Design the fitting that joins a spraying drone's landing leg to the underside of its body, 1,200 a year. Take the centre of the body's flat, level underside as datum: two M6 screws come straight down through it, 18 mm fore and aft, and reach 10.5 mm below; between them hangs an M6 nut, 11.5 mm over its corners, whose screw also ends 10.5 mm down. The leg is a 22 mm tube that leans 13.5° sideways from upright, with its end 12.6 mm from the datum along its axis and a fore-and-aft M4 bolt through it at 30.6 mm; a hard landing sends 343 N up the leg and bends it fore and aft with up to 68 N m, often in mud and spray.

The leaning tube under a level face decides the form: a barrel along the leg, and a flange cut off at 13.5°. 6061-T6 milled from a block gives both, with threads strong enough for the screws. The face is cut and tapped on an angle plate.

The barrel is 28 mm outside and grips 39 mm of leg in a 22.1 mm bore. A 4.3 mm cross hole takes the bolt. There the section modulus is about 1,030 mm³, so even the whole 68 N m makes only 66 MPa.

The flange is 30 by 48 mm. It is 10.6 mm thick on the leg's axis and tapers from about 14 to 7 mm across, which gives the M6 screws some 10 mm of thread. When the leg bends, the flange pries on its edge 42 mm from the far screw, which then pulls with about 1.6 kN. An 18 mm bore runs on through the flange, so that the middle nut hangs free inside and the leg's end stops on the step.

CAD program (CadQuery, mm):

```python
"""Leg socket. z runs up the leg from the axis of the skid that the drone stands on, and x outward.

The brief's datum lies on the z axis at SOCKET_TOP, 528.6 mm up.
"""

import math
import cadquery as cq

FLOOR_Z = 534
STRAP_T = 3
GEAR_D = 22
GEAR_LEAN = 13.5
FOOT_D = 34
LEG_END = 516
TEE_D = 29
SOCKET_LOW, SOCKET_SCREW, SOCKET_FLANGE, SOCKET_BOLTS = 477, 498, (30, 48, 518), 18
LEAN = math.radians(GEAR_LEAN)
SOCKET_TOP = (FLOOR_Z - STRAP_T - FOOT_D / 2) / math.cos(LEAN)
GEAR_HOLE = 4.3

SOCKET_FACE = cq.Plane(
    origin=(0, 0, SOCKET_TOP),
    xDir=(math.cos(LEAN), 0, -math.sin(LEAN)),
    normal=(math.sin(LEAN), 0, math.cos(LEAN)),
)  # the face that bears on the body's underside

low = cq.Workplane("XY", origin=(0, 0, SOCKET_LOW))

socket = (
    cq.Workplane("XY", origin=(0, 0, SOCKET_FLANGE[2]))
    .rect(*SOCKET_FLANGE[:2])
    .extrude(20)
    .edges("|Z")
    .fillet(6)
    .cut(cq.Workplane(SOCKET_FACE).rect(80, 80).extrude(40))
    .union(low.circle(TEE_D / 2 - 0.5).extrude(SOCKET_FLANGE[2] - SOCKET_LOW))
    .cut(low.circle((GEAR_D + 0.1) / 2).extrude(LEG_END - SOCKET_LOW))
    .cut(low.circle((GEAR_D - 4) / 2).extrude(80))
    .cut(
        cq.Workplane("XZ", origin=(0, 0, SOCKET_SCREW))
        .circle(GEAR_HOLE / 2)
        .extrude(TEE_D, both=True)
    )
    .cut(
        cq.Workplane(SOCKET_FACE)
        .pushPoints([(0, -SOCKET_BOLTS), (0, SOCKET_BOLTS)])
        .circle(6 / 2)  # M6
        .extrude(-20)
    )
)

result = socket
```
